- Pivot for the base of a hydraulic cylinder on a scrap grab; the cylinder rocks through 70° on it.
- Positions along the axis, from the cylinder's centre plane: the cylinder's two bronze bushes lie from 3 to 30 mm on either side. They run on a nominal 35 mm.
- The pin is held in two steel bosses of 35 mm bore, one from +31 to +83 mm, the other from -31 to -111 mm.
- The longer boss has an 8.5 mm cross hole at -97 mm for an M8 bolt, which must stop the pin from turning and sliding.
- Load: 62 kN at every bite, rising to 79 kN if the tine is prised.
- Fitted and removed on site, from the longer boss's side.
- Gritty grease, rain. 300 a year.

Grit in the grease calls for a hard surface, and the load for a tough core. The pin is 42CrMo4, turned, hardened and ground, then blackened against rust.

Bending decides the strength. If each boss carries on its first 20 mm, half the load acts 24.5 mm from the middle of its bush. At 62 kN that is 0.76 kNm, or 182 MPa in a 35 mm pin, and 231 MPa when prised. Hardened 42CrMo4 takes both.

It is ground to 34.95 mm, so it slides into the bosses by hand. At 208 mm long it stands 7 mm out of each boss, which gives a drift something to bear on. Two-millimetre chamfers lead it through the bushes.

The 8.5 mm cross hole is 21 mm from one end. It lies in the boss, well away from the bending at the cylinder. The centre holes used for grinding stay in the ends.

CAD program (CadQuery, mm):

```python
"""Base pin. z = 0 is the end beside the cross hole, at -118 mm from the cylinder's centre plane; z runs towards the shorter boss."""

import math
import cadquery as cq

PIN_PLAY = 0.05
BASE_PIN_D = 35
PIN_L = 208
ROD_LOCK_Y = 83
PIN_HOLE_AT = PIN_L / 2 - ROD_LOCK_Y
PIN_CHAMFER, CENTRE_D, LOCK_HOLE = 2, 6, 8.5


d = BASE_PIN_D
length = PIN_L
hole_at = PIN_HOLE_AT

r, centre = (d - PIN_PLAY) / 2, CENTRE_D / 2 / math.tan(math.radians(30))
end = [(0, centre), (CENTRE_D / 2, 0), (r - PIN_CHAMFER, 0), (r, PIN_CHAMFER)]
pin = (
    cq.Workplane("XZ")
    .polyline(end + [(x, length - z) for x, z in reversed(end)])
    .close()
    .revolve(360, (0, 0, 0), (0, 1, 0))
)
lock_hole = (
    cq.Workplane("YZ", origin=(0, 0, hole_at))
    .circle(LOCK_HOLE / 2)
    .extrude(d, both=True)
)

result = pin.cut(lock_hole)
```
